Please design the tub of a lunch box. It holds at least 800 ml of food and carries everything else. Measure from the centre of its underside, z up.

- A soft sealing rib, 1.6 mm wide, lands at z = 52.5 along a rounded rectangle of 163.6 x 122.6 mm with 29.3 mm corners. It presses with about 280 N in all.
- A centring lip, 157.0 x 116.0 mm outside with 26 mm corners, enters the mouth by 4 mm and wants 0.4 mm of play a side.
- On each end a latch plate 13 mm wide sits on a flat, upright face at x = ±79.5, from z = 14 to 46. It pulls upward with up to 300 N, 5 mm out from that face.
- The back of the open latch lever passes 5.6 mm out from the face at z = 49.5, and 9.0 mm out at z = 52.5.

It is washed daily by machine, must never leak, and must have no sharp edge. We need 100,000 a year.

A tub that may not leak and is washed daily should have no seam, so I deep draw it from 0.61 mm 304 sheet and brush it. The latch faces fix the length at 159 mm. The lip and its play fix the mouth, which gives 118 mm of width and 27 mm corners. At 52.5 mm the depth is 1.9 corner radii, a moderate draw. The floor turns up at 8 mm radius, which draws easily and leaves no tight corner for food. It holds about 920 ml.

At the top the wall turns out into a flange with 2.5 mm of true flat, enough for the 1.6 mm rib. The edge is then curled through 305° into a 3 mm bead, shut against the flange's underside. This hides the cut edge and stiffens the rim. The bead reaches 5.5 mm out and clears the open lever by about 0.7 mm. The end walls stay plain and unpierced, so the latches have to be welded on.

The part in FreeCAD (millimetres):

```python
"""Body. Drawn shell with a flange and a rolled bead; with flat_edge, as it is before rolling."""

import math

import FreeCAD as App
import Part
from FreeCAD import Vector

SHEET = 0.61
LENGTH, WIDTH, HEIGHT = 159, 118, 52.5
CORNER_R, FLOOR_R, RIM, BEAD_R = 27, 8, 5.5, 1.5
FLANGE_R = 1.5  # under the flange
CURL = 305  # degrees: the bead is rolled shut against the underside of the flange
SIDE_X, SIDE_Y = LENGTH / 2 - CORNER_R, WIDTH / 2 - CORNER_R  # ends of the straight walls


def quarter(start, end, centre):
    """Quarter circle from start to end."""
    radius = (start - centre).Length
    middle = (start - centre) + (end - centre)
    return Part.Arc(start, centre + middle.normalize() * radius, end)


def joined(curves):
    """Closed wire of the curves, with a straight line leading to each from the one before."""
    edges = []
    for i, curve in enumerate(curves):
        edges.append(Part.LineSegment(curves[i - 1].EndPoint, curve.StartPoint).toShape())
        edges.append(curve.toShape())
    return Part.Wire(edges)


OUTLINE = joined([
    quarter(Vector(LENGTH / 2, SIDE_Y, 0), Vector(SIDE_X, WIDTH / 2, 0), Vector(SIDE_X, SIDE_Y, 0)),
    quarter(Vector(-SIDE_X, WIDTH / 2, 0), Vector(-LENGTH / 2, SIDE_Y, 0), Vector(-SIDE_X, SIDE_Y, 0)),
    quarter(Vector(-LENGTH / 2, -SIDE_Y, 0), Vector(-SIDE_X, -WIDTH / 2, 0), Vector(-SIDE_X, -SIDE_Y, 0)),
    quarter(Vector(SIDE_X, -WIDTH / 2, 0), Vector(LENGTH / 2, -SIDE_Y, 0), Vector(SIDE_X, -SIDE_Y, 0)),
])


def plan(out):
    """Length, width and corner radius at a distance out from the wall."""
    return LENGTH + 2 * out, WIDTH + 2 * out, CORNER_R + out


def section(out, z):
    """Point of the profile at a distance out from the end wall."""
    return Vector(LENGTH / 2 + out, -SIDE_Y, z)


def bead(radius, turn):
    """Point on the bead, turned in degrees from its top."""
    a = math.radians(turn)
    return section(RIM - BEAD_R + radius * math.sin(a), HEIGHT - BEAD_R + radius * math.cos(a))


flat_edge = 0

mid = SHEET / 2
flange = RIM - BEAD_R + flat_edge

floor_centre = section(-FLOOR_R, FLOOR_R)
flange_centre = section(FLANGE_R, HEIGHT - SHEET - FLANGE_R)

# outer face of the sheet, from the floor up to the underside of the flange
profile = [
    Part.LineSegment(section(-FLOOR_R - mid, SHEET), section(-FLOOR_R - mid, 0)),
    quarter(section(-FLOOR_R, 0), section(0, FLOOR_R), floor_centre),
    quarter(section(0, HEIGHT - SHEET - FLANGE_R), section(FLANGE_R, HEIGHT - SHEET), flange_centre),
]
if flat_edge:
    profile += [Part.LineSegment(section(flange, HEIGHT - SHEET), section(flange, HEIGHT))]
else:
    profile += [
        Part.Arc(bead(BEAD_R - SHEET, 0), bead(BEAD_R - SHEET, CURL / 2), bead(BEAD_R - SHEET, CURL)),
        Part.Arc(bead(BEAD_R, CURL), bead(BEAD_R, CURL / 2), bead(BEAD_R, 0)),
    ]
# top of the flange and back down the inner face
profile += [
    quarter(section(FLANGE_R, HEIGHT), section(-SHEET, HEIGHT - SHEET - FLANGE_R), flange_centre),
    quarter(section(-SHEET, FLOOR_R), section(-FLOOR_R, SHEET), floor_centre),
]
wall = OUTLINE.makePipeShell([joined(profile)], True, False)

# flat floor
length, width, corner_r = plan(-FLOOR_R - mid)
floor = Part.makeBox(length, width, SHEET, Vector(-length / 2, -width / 2, 0))
upright = [e for e in floor.Edges if abs(e.Vertexes[0].Z - e.Vertexes[1].Z) > mid]
floor = floor.makeFillet(corner_r, upright)

result = wall.fuse(floor).removeSplitter()
Part.show(result)
```
